Chips must not fall into the 36 mm wide slot along the top of a linear slide, yet a carriage has to travel 200 mm through that slot. The closure lies on the slide's top face, where magnets 3 mm wide sit 21 mm either side of the middle; inside the carriage, guides lift it 8 mm over a 90 mm long bridge on radii of 110 mm, between walls 48 mm apart, and rollers press it down again 107 mm from the carriage's middle. It is held at both ends by M3 screws 322 mm from the slide's middle, 20 mm apart across, and must end within 325 mm. It flexes at every pass; 1,000 are needed a year.

The closure must be magnetic, springy and rustproof, which points to hard 301 strip. At 0.15 mm thick, bending to 110 mm radius stresses it to 190,000 x 0.075 / 110 = 130 MPa, little for spring-hard steel, so it flexes without taking a set.

A width of 46 mm overlaps the slot by 5 mm on each side. That covers the magnets fully and leaves 1 mm to each carriage wall.

It is laser-cut flat. The hump is not formed in: guides and rollers spring it into shape as it is fitted, and it travels along with the carriage. The hump uses a little over 1 mm of extra length. The ends therefore have open slots instead of holes, and stop 1 mm short of the slide's end, so the strip can settle before it is clamped and carries no tension.

The model, in CadQuery:

```python
"""Sealing strip, as it lies when fitted. x = 0 is the carriage's middle, which stands 2 mm towards +x from the slide's middle."""

import math
import cadquery as cq

profile_l, spacer_t, block_l, plate_t = 414, 5, 107, 6
block_x = profile_l / 2 + spacer_t
plate_x = block_x + block_l
end_x = plate_x + plate_t
clear = {3: 3.4, 4: 4.5, 5: 5.5}
carriage_x = 2
bridge_l = 90
strip_w = 46
strip_t, strip_lift, strip_slope, strip_r = 0.15, 8, 11, 110
strip_run = (strip_lift - 2 * strip_r * (1 - math.cos(math.radians(strip_slope)))) / math.sin(math.radians(strip_slope))
strip_foot = bridge_l / 2 + 2 * strip_r * math.sin(math.radians(strip_slope)) + strip_run * math.cos(math.radians(strip_slope))
strip_screw_pitch = 20
strip_screw_x = end_x - plate_t / 2
strip_take_up = 1  # the strip is cut to its length over the hump and carries no tension; its slotted ends take up the rest
strip_end = end_x - strip_take_up


def grid(along, across, centre=0):
    """Four points of a rectangle about (centre, 0)."""
    return [(centre + i * along / 2, j * across / 2) for i in (-1, 1) for j in (-1, 1)]


def strip_bends(above=0):
    """Start and end of each bend in the strip's underside (or a line above it), from left to right; z = 0 is the body's top."""
    start = bridge_l / 2
    sin, cos = math.sin(math.radians(strip_slope)), math.cos(math.radians(strip_slope))
    crest_r, foot_r = strip_r + above, strip_r - above
    crest = ((start, strip_lift + above), (start + crest_r * sin, strip_lift - strip_r + crest_r * cos))
    foot = ((strip_foot - foot_r * sin, strip_r - foot_r * cos), (strip_foot, above))
    mirrored = [((-x2, z2), (-x1, z1)) for (x1, z1), (x2, z2) in (foot, crest)]
    return mirrored + [crest, foot]


def strip_slots(end):
    """The open slots in both ends of a strip that reaches that far each way from the body's middle."""
    return (
        cq.Workplane("XY")
        .pushPoints(grid(2 * end, strip_screw_pitch, -carriage_x))
        .slot2D(2 * (end_x - strip_screw_x) + clear[3], clear[3])
        .extrude(strip_t)
    )


left, right = -strip_end - carriage_x, strip_end - carriage_x

# underside from left to right, then the top side back
outline = cq.Workplane("XZ").moveTo(left, 0)
for bend_start, bend_end in strip_bends():
    outline = outline.lineTo(*bend_start).tangentArcPoint(bend_end, relative=False)
outline = outline.lineTo(right, 0).lineTo(right, strip_t)
for bend_end, bend_start in reversed(strip_bends(strip_t)):
    outline = outline.lineTo(*bend_start).tangentArcPoint(bend_end, relative=False)
outline = outline.lineTo(left, strip_t).close()

result = outline.extrude(strip_w / 2, both=True).cut(strip_slots(strip_end))
```
